This arm turns with the first joint of a robot's limb and holds the next joint's housing above it; the datum is the roll axis at the arm's face toward the drive, with y up. On that face it meets a turned sleeve with a 35 mm journal, a 7 mm bore, six M2 screws on a 12.5 mm circle from 0° and two 2 mm dowels at 30° and 210°, and must press on a bearing's inner ring, 35 x 37.8 mm, 1.5 mm beyond the face; a home switch looks for a 3 x 1.5 mm magnet at y 28. The drive's fixed housing starts 0.5 mm beyond this face, and opens there with a 41.2 mm bore. The upper housing's pad, 32 mm wide and ending at y 84, bears on the far face with M3 threads 5.5 mm and 3 mm dowels 12 mm either side at y 78. Six a year must take 9 N m about the axis and 5 N m of bending out of plane.

Bending out of plane decides this piece. I mill it 7 mm thick from 7075-T6: a 48 mm round end over the drive, with straight flanks that narrow to 32 mm at the pad.

A 26 x 40 mm pocket lightens the middle. It leaves a 2 mm floor between side walls over 4 mm wide, and 5 N m bends this channel to about 50 MPa, far below the alloy's yield.

A raised ring, 1.5 mm high, centres the sleeve in its 35 mm bore and presses on the bearing's inner ring. On the far side a 38 mm dish, 3.5 mm deep, sinks the M2 heads.

The dowels carry torque and the screws clamp. I ream the output's dowel holes through the sleeve's own holes, with the two clamped together, so both pins share the load; the pair is then marked. The upper housing's holes for the 3 mm dowels are reamed through this arm's in the same way, at the arm's 2.98 mm; with the arm off, I then open the housing's alone to 3 mm, so the pins stay tight in the arm and the housing still comes off. The M3 heads lie in 3 mm counterbores on the drive's side, clear of the fixed housing.

The part in build123d (millimetres):

```python
"""Roll arm."""

import math
from functools import cache
from types import SimpleNamespace
from build123d import *

class Sizes(SimpleNamespace):
    """The named sizes of one part or drive."""

    __hash__ = object.__hash__


LEAD = 0.3  # lead-in on bores, spigots and shaft ends
DOWEL_SEAT = {2: 1.98, 2.5: 2.48, 3: 2.98}  # reamed for m6 pins that are pressed in
CLEAR = {1.6: 1.8, 2: 2.2, 2.5: 2.7, 3: 3.2, 4: 4.3}  # ISO 273 clearance holes: fine, but medium for M1.6
SET_8 = Sizes(od=30, w=4, pcd=25.5, screw=2, hole=2.2, cup=15, pd=20.32, boss=12.5, boss_t=1.7, bore=5, boss_pcd=9, boss_hole=2.2, hub=8.3, hub_h=3.1, shaft=3,
              bolts=(60, 120, 240, 300), pins=(0, 180), pin=2.5)  # strain wave set 8; the dowels bear 110 MPa at peak torque
SET_11 = Sizes(od=40, w=5, pcd=35, screw=2.5, hole=2.9, cup=17.2, pd=27.94, boss=17.5, boss_t=2.3, bore=7, boss_pcd=12.5, boss_hole=2.4, hub=12.5, hub_h=3.6, shaft=4,
               bolts=range(0, 360, 60), pins=(30, 210), pin=2)  # strain wave set 11; the dowels bear 230 MPa at peak torque
MOTOR_14 = Sizes(d=14, long=61, gearbox=15, brake=9, encoder=2, cap=13.4, pilot=6, shaft=3, shaft_l=12, screw=1.6, apart=9.5)
MOTOR_16 = Sizes(d=16, long=70, gearbox=20, brake=9, encoder=2, cap=15.4, pilot=8, shaft=4, shaft_l=13, screw=2, apart=12)
B6705 = Sizes(bore=25, od=32, w=4, inner=27.2, outer=29.8)
B6707 = Sizes(bore=35, od=44, w=5, inner=37.8, outer=41.2)
SENSOR_L = 7
MAGNET_T = 1.5
GLUE_HOLE = 3.1
PILOT_RING = 1.5
ROLL = Sizes(gear=SET_11, motor=MOTOR_16, bearing=B6707, od=48, long=31.5, steps=((48, 34), (28, 44), (19, 80)),
             floor=2.5, web=1.8, spacer=3.5, face=32.7, hub_way=1, screw=2.5, screw_z=27.5, clamp_screw=12, dowel=8, spline_screw=10, motor_screw=5)
YAW = Sizes(gear=SET_8, motor=MOTOR_14, bearing=B6705, od=36, long=29.5, steps=((36, 32), (18, 54), (16, 73)),
            floor=5, web=2, spacer=7, face=28, hub_way=-1, screw=2, screw_z=26.2, clamp_screw=12, dowel=10, spline_screw=8, motor_screw=4)  # bearings 11 apart: 455 N on each at rated roll torque
for drive in (ROLL, YAW):
    drive.second = PILOT_RING + drive.bearing.w + drive.spacer  # where the second bearing begins
    drive.top = drive.second + drive.bearing.w
    drive.seat = drive.floor + drive.gear.cup  # the circular spline's lower face
    drive.hub_z = drive.seat + (drive.gear.w + drive.hub_way * (drive.gear.w + drive.gear.hub_h)) / 2  # the yaw's wave generator has its hub inside the cup, which makes room for the brake
    drive.liner = drive.long - SENSOR_L - 1.5  # behind the home switch
    drive.cup_room = round(drive.gear.pd + 1.3, 1)
ROLL.cavity, YAW.cavity = ROLL.cup_room, 18  # in the can, between circular spline and motor
ROLL_SENSOR_R = 28
ARM_T = 7
ARM_L = 84
ARM_TOP_W = 32
ARM_DISH = 38
ARM_DISH_DEEP = 3.5
ARM_DISH_R = 2
ARM_POCKET, ARM_POCKET_AT, ARM_POCKET_DEEP = (26, 40), 52, 5
STRUT_SCREW_Z = 78
STRUT_SCREW_Y = 5.5
STRUT_HEAD = 3
STRUT_DOWEL_Y = 12  # two dowels clock the yaw housing and carry the roll torque: 480 N on each when a side push at the foot, 271 mm below the roll axis, brings it to its peak of 9 N m
BRIDGE_IN = 17.6
BRIDGE_OUT = 22
HEAD_POCKET_DEEP = 2.2
ROLL.screw_seat, YAW.screw_seat = ARM_DISH_DEEP - ARM_T, BRIDGE_IN - BRIDGE_OUT + HEAD_POCKET_DEEP  # under the heads of the output screws
UP = (Align.CENTER, Align.CENTER, Align.MIN)
FLIP = Rot(180, 0, 0)


def circle_of(pcd, z, turn=0, angles=range(0, 360, 60)):
    """Places on a bolt circle."""
    return [Rot(0, 0, turn + a) * Pos(pcd / 2, 0, z) for a in angles]


def output_screws(gear, z):
    return circle_of(gear.boss_pcd, z, angles=gear.bolts)


def output_dowels(gear, z):
    return circle_of(gear.boss_pcd, z, angles=gear.pins)


def boss(d, z0, z1, mode=Mode.ADD):
    with Locations((0, 0, min(z0, z1))):
        Cylinder(d / 2, abs(z1 - z0), align=UP, mode=mode)


def bore(d, z0, z1):
    boss(d, z0, z1, Mode.SUBTRACT)


def mouth(d, z, way=1, size=LEAD):
    """The lead-in of a bore that opens at z toward way."""
    with Locations(Pos(0, 0, z) * (Rot() if way > 0 else FLIP) * Pos(0, 0, -size)):
        Cone(d / 2, d / 2 + size, size, align=UP, mode=Mode.SUBTRACT)


def drilled(places, d, depth):
    with Locations(*places):
        bore(d, -depth, 1)


def blend(sketch, r, *points):
    """Rounds the corners of a sketch that lie nearest to the points."""
    fillet([sketch.vertices().sort_by_distance((*p, 0))[0] for p in points], r)


def tangent(r, x, y):
    """Where a line from (x, y), x > 0, touches the right side of a circle about the origin from above."""
    angle = math.atan2(y, x) - math.acos(r / math.hypot(x, y))
    return r * math.cos(angle), r * math.sin(angle)


def teardrop(plane, r, half, long, corner=0):
    """A round end about the origin whose straight flanks run to a square end at y = long."""
    x, y = tangent(r, half, long)
    with BuildSketch(plane) as sketch:
        with BuildLine():
            ThreePointArc((-x, y), (0, -r), (x, y))
            Polyline((x, y), (half, long), (-half, long), (-x, y))
        make_face()
        if corner:
            blend(sketch, corner, (half, long), (-half, long))
    return sketch.sketch


def output_holes(gear, z0, z1, pressed=True):
    """The pilot, the screws that pass into a flexspline's clamp ring, and the two dowels that carry its torque."""
    bore(gear.bore, z0, z1)
    with Locations(*output_screws(gear, 0)):
        bore(CLEAR[2], z0, z1)
    with Locations(*output_dowels(gear, 0)):
        bore(DOWEL_SEAT[gear.pin] if pressed else gear.pin, z0, z1)


def pilot_ring(bearing):
    """The ring on an output that centres the sleeve and bears on the inner ring."""
    boss(bearing.inner, 0, PILOT_RING)
    bore(bearing.bore, 0, PILOT_RING)
    mouth(bearing.bore, PILOT_RING)


@cache
def make_roll_arm():
    with BuildPart() as arm:
        extrude(teardrop(Plane.XY, ROLL.od / 2, ARM_TOP_W / 2, ARM_L, 3), -ARM_T)
        bore(ARM_DISH, -ARM_T, ARM_DISH_DEEP - ARM_T)
        fillet(arm.edges(Select.LAST).filter_by(GeomType.CIRCLE).sort_by(Axis.Z)[-1], ARM_DISH_R)
        with BuildSketch(Plane.XY.offset(-ARM_T)):
            with Locations((0, ARM_POCKET_AT)):
                RectangleRounded(*ARM_POCKET, 5)
        extrude(amount=ARM_POCKET_DEEP, mode=Mode.SUBTRACT)
        pilot_ring(ROLL.bearing)
        output_holes(SET_11, -ARM_T, 0)
        drilled([(0, ROLL_SENSOR_R)], GLUE_HOLE, MAGNET_T)
        bolts = [(x, STRUT_SCREW_Z) for x in (-STRUT_SCREW_Y, STRUT_SCREW_Y)]
        drilled(bolts, CLEAR[3], ARM_T)
        drilled(bolts, 6, STRUT_HEAD)
        drilled([(x, STRUT_SCREW_Z) for x in (-STRUT_DOWEL_Y, STRUT_DOWEL_Y)], DOWEL_SEAT[3], ARM_T)
    return arm.part


result = make_roll_arm()
```
